Design the part that joins a delivery robot's suspension to a steered wheel. The origin is where the vertical steering axis crosses the wheel's axle; x points outboard.

- Two wishbones hold it by 8 mm shoulder screws along y, at (x, z) = (-30, -47) and (-39, 82). The gap between their bush flanges is 35.3 mm.
- The steered knuckle turns in two sealed bearings, 28 mm outside and 8 mm wide, at z = 37 to 45 and -45 to -37. It fills z = ±36.9.
- The knuckle turns 55° each way. Its farthest inboard corner lies 39.3 mm from the steering axis, 75° to one side of the inboard direction, and should stop on this part soon after. On the other side its inboard end reaches only 36.5 mm.
- The inner face of the wheel's hub, 124 mm across, keeps 31 mm from the steering axis. The tyre round it comes to 29 mm.
- A steering servo sits on top at z = 54, with a 23.95 mm pilot and four M4 screws at (±19, ±11.5). It reacts 20 N m.
- Wheel load: 343 N upward at x = 55.
- Outdoors, with road salt. 200 a year.

Two bearing seats must be in line, and the load is modest, so I mill a C from 6061 plate, 35 mm wide to fit between the bushes, and anodise it.

Both seats are bored from below in one set-up. The upper bearing rests against a shoulder at z = 45, which takes the robot's weight; a retaining ring in a 29.4 mm groove holds the lower one. The bore goes on at 24 mm to centre the servo. The bearings stand 0.5 mm proud of the jaws, so between the jaws the knuckle touches only them.

The spine's face is at x = -37.5, where the knuckle's corner meets it at 58°, three degrees past the range. The other way the knuckle passes the spine, so there only the servo's control keeps the limit. The spine is 14.5 mm thick and narrows to about 11 mm near its lower end. If that section took the whole load at 98 mm, without help from the upper link, 34 N m over 706 mm³ would give 48 MPa.

The jaws end at x = 24. Their corners lie 29.7 mm from the steering axis, 1.3 mm short of the hub. Where they pass it they are less than 56 mm from the axle, so they stay inside the tyre, which begins at 62 mm.

The model, in CadQuery:

```python
"""Corner upright."""

from math import cos, radians, sin
import cadquery as cq

TYRE_D = 160
AXLE_Z = TYRE_D / 2
KINGPIN_X = 175
LOWER_OUT = (145, 33)
UPPER_OUT = (136, 162)
LINK_W = 35
EYE_R = 9
MILL_R = 6.5
LEAD_IN = 0.4
PIVOT_D = 8
JAW, JAW_TOP, JAW_LOW, JAW_END = 37, 54, 56, 24  # from the axle; the hub passes the jaws' corners by 1.3
BEARING_D = 28
BEARING_W = 8
BEARING_SEAT = BEARING_D - 0.02  # N7
FORK = JAW + 0.5
SHOULDER_D = 24
SEAT_ENTRY, CLIP_GROOVE = (28.4, 1), (29.4, 1.3)  # diameter, width; the groove is DIN 472's
SERVO_SCREWS = [(x, y) for x in (-19, 19) for y in (-11.5, 11.5)]
PITCH = {3: 0.5, 4: 0.7, 5: 0.8, 6: 1, 8: 1, 12: 1.5, 16: 1.5, 20: 1, 22: 1.5}


def polar(r, angle, centre=(0, 0)):
    return centre[0] + r * cos(radians(angle)), centre[1] + r * sin(radians(angle))


def tapped(body, z, points, d, depth):
    """Blind threads, drilled three pitches deeper."""
    return (
        body.copyWorkplane(cq.Workplane("XY", origin=(0, 0, z)))
        .pushPoints(points)
        .hole(d, depth)
        .pushPoints(points)
        .hole(d - PITCH[d], depth + 3 * PITCH[d])
    )


def pivot_bores(body, points, d, width):
    """Reamed through along y, with a lead-in at both mouths."""
    return (
        body.copyWorkplane(cq.Workplane("XZ", origin=(0, -width / 2, 0)))
        .pushPoints(points)
        .hole(d)
        .edges(cq.selectors.RadiusNthSelector(0))
        .chamfer(LEAD_IN)
    )


UPRIGHT_EYES = [(x - KINGPIN_X, z - AXLE_Z) for x, z in (LOWER_OUT, UPPER_OUT)]
SPINE_BACK, SPINE_FACE = -52, -37.5  # the knuckle's corner meets the spine's face at 58 degrees of lock


def upright_body(outboard, corners):
    """The spine between the two eyes, closed by the outboard points, which run upward."""
    low, high = [[polar(EYE_R, a, eye) for a in turns] for eye, turns in zip(UPRIGHT_EYES, ((198, 235, 270), (0, 90, 172)))]
    knees = [(SPINE_BACK, JAW_TOP), (SPINE_BACK, -8)]
    rounded = [cq.Vector(x, 0, z) for x, z in knees + [outboard[k] for k in corners]]
    return (
        cq.Workplane("XZ", origin=(0, LINK_W / 2, 0))
        .moveTo(*low[0])
        .threePointArc(low[1], low[2])
        .polyline([*outboard, high[0]], includeCurrent=True)
        .threePointArc(high[1], high[2])
        .polyline(knees, includeCurrent=True)
        .close()
        .extrude(LINK_W)
        .edges("|Y")
        .filter(lambda e: any((e.Center() - p).Length < 0.01 for p in rounded))
        .fillet(MILL_R)
    )


def bearing_bore():
    """Both bearing seats, bored from below, with their entries, the clip's groove and the shoulder."""
    seat, entry, groove, shoulder = BEARING_SEAT / 2, SEAT_ENTRY[0] / 2, CLIP_GROOVE[0] / 2, SHOULDER_D / 2
    entry_z = FORK + SEAT_ENTRY[1]
    seat_end = JAW + BEARING_W
    return (
        cq.Workplane("XZ")
        .polyline([
            (0, -JAW_LOW),
            (seat + LEAD_IN, -JAW_LOW),
            (seat, -JAW_LOW + LEAD_IN),
            (seat, -seat_end - CLIP_GROOVE[1]),
            (groove, -seat_end - CLIP_GROOVE[1]),
            (groove, -seat_end),
            (seat, -seat_end),
            (seat, -entry_z),
            (entry, -entry_z),
            (entry, entry_z),
            (seat, entry_z),
            (seat, seat_end),  # the robot's weight bears on this bore's shoulder
            (shoulder, seat_end),
            (shoulder, JAW_TOP),
            (0, JAW_TOP),
        ])
        .close()
        .revolve(360, (0, 0), (0, 1))
    )


def make_corner_upright():
    head = UPRIGHT_EYES[1][0] + EYE_R
    upright = upright_body([(JAW_END, -JAW_LOW), (JAW_END, -FORK), (-27, -FORK), (SPINE_FACE, -18), (SPINE_FACE, 22), (-29, FORK), (JAW_END, FORK), (JAW_END, JAW_TOP), (head - 7, JAW_TOP), (head, 76)], (0, 2, 3, 4, 5, 8, 9))
    upright = pivot_bores(upright, UPRIGHT_EYES, PIVOT_D, LINK_W)
    upright = upright.cut(bearing_bore())
    return tapped(upright, JAW_TOP, SERVO_SCREWS, 4, 9)


result = make_corner_upright()
```
